Each crank of a motion platform must tell the controller two things: when it is level, and when it has turned too far. The sensors are fixed; design the piece on the crank that they see.

Datum: the crank's axis, with the crank pointing to +x when level and z up. A reflex sensor looks up from x 0, z −42. A slotted sensor has its beam at x −15.8, z −31.7; its slot is 5 mm wide, centred 1 mm behind the crank's rear face, with its floor at z −39.8. The beam must be blocked within ±26.5° and free beyond. The crank's hard stops are at ±29°. The controller keeps it within ±25°, and past the limit it halts in about a degree. At the final test the middle between the stops is stored as its zero.

The piece mounts on the crank's rear face, round a 38 mm hub, and the crank can be tapped M3 there. Behind the axis the crank reaches to x −28 and is 38 mm high, with corners rounded by 8 mm. A mirrored crank works on the other side. 2,000 a year, indoors, with vibration.

Both signals can come from one flat sector hanging below the hub. It is laser-cut from 2 mm DC01, which leaves 1.5 mm on each side in the slot. A flat piece can be turned over for the mirrored crank.

One edge is upright and lies under the axis, so it crosses the reflex sensor when the crank is level. There the radius is 38.5 mm, 3.5 mm above the sensor. This part spans 31°, so that up to the stop the sensor still sees metal on one side of zero and none on the other.

The slotted sensor's beam is 35.4 mm from the axis and 26.5° from the upright. A sector of 37 mm radius and 53° therefore blocks it through ±26.5° and frees it beyond.

A 30 mm sector of 95° takes the two M3 screws. Its inner edge seats round the hub with 0.2 mm of play; this and the two close 3.2 mm screw holes locate the flag to about 1°, as the holes are only 10.4 mm apart. The final test takes this error out of the zero. The limit may come anywhere from 25.5° to 27.5°: that is still outside the controller's range, and the crank halts by about 28.5°, short of the stop.

It is powder-coated in a light colour for the reflex sensor. The screw holes are masked, since 0.1 mm of powder on their walls would close them to 3 mm, too tight for M3.

The part in build123d (millimetres):

```python
"""Zero flag."""

import math
from build123d import *

WALL_T = 2
LIMIT_ANGLE = 26.5
STOP_ANGLE = 29
HUB_D = 38
FLAG_SEAT, FLAG_HOLE, FLAG_SCREWS = HUB_D / 2 + 0.2, 3.2, [(-24, -4), (-21, -14)]  # the hub and two close holes locate the flag
FLAG_SECTORS = [(30, 95), (37, 2 * LIMIT_ANGLE), (38.5, STOP_ANGLE + 2)]  # radius and angle from its upright edge: for the screws, the limit sensor and the zero sensor


def outline(corners, radii=0):
    """A flat face through the corners, each rounded by its radius as far as its edges allow."""
    points = [Vector(c) for c in corners]
    radii = radii if isinstance(radii, list) else [radii] * len(points)
    rounds = []
    for k, (p, r) in enumerate(zip(points, radii)):
        back, ahead = points[k - 1] - p, points[(k + 1) % len(points)] - p
        u, v = back.normalized(), ahead.normalized()
        half = math.radians(u.get_angle(v)) / 2
        if not r or half > math.radians(89.5):
            rounds.append([p])
            continue
        reach = min(r / math.tan(half), 0.45 * back.length, 0.45 * ahead.length)
        rounds.append([p + u * reach, p + (u + v).normalized() * reach * (1 - math.sin(half)) / math.cos(half), p + v * reach])
    edges = []
    for k, arc in enumerate(rounds):
        edges.append(Edge.make_line(rounds[k - 1][-1], arc[0]))
        if len(arc) == 3:
            edges.append(Edge.make_three_point_arc(*arc))
    return Face(Wire(edges))


def circle(pcd, angles):
    return [(pcd / 2 * math.cos(math.radians(a)), pcd / 2 * math.sin(math.radians(a))) for a in angles]


with BuildPart() as flag:
    with BuildSketch(Plane.XZ):
        for r, span in FLAG_SECTORS:
            with BuildSketch(mode=Mode.PRIVATE) as sector:
                Circle(r)
                add(outline([(0, 0), *circle(4 * r, (270 - span, 270 - span / 2, 270))]), mode=Mode.INTERSECT)
            add(sector.sketch)
        Circle(FLAG_SEAT, mode=Mode.SUBTRACT)
        with Locations(FLAG_SCREWS):
            Circle(FLAG_HOLE / 2, mode=Mode.SUBTRACT)
    extrude(amount=WALL_T / 2, both=True)

result = flag.part
```
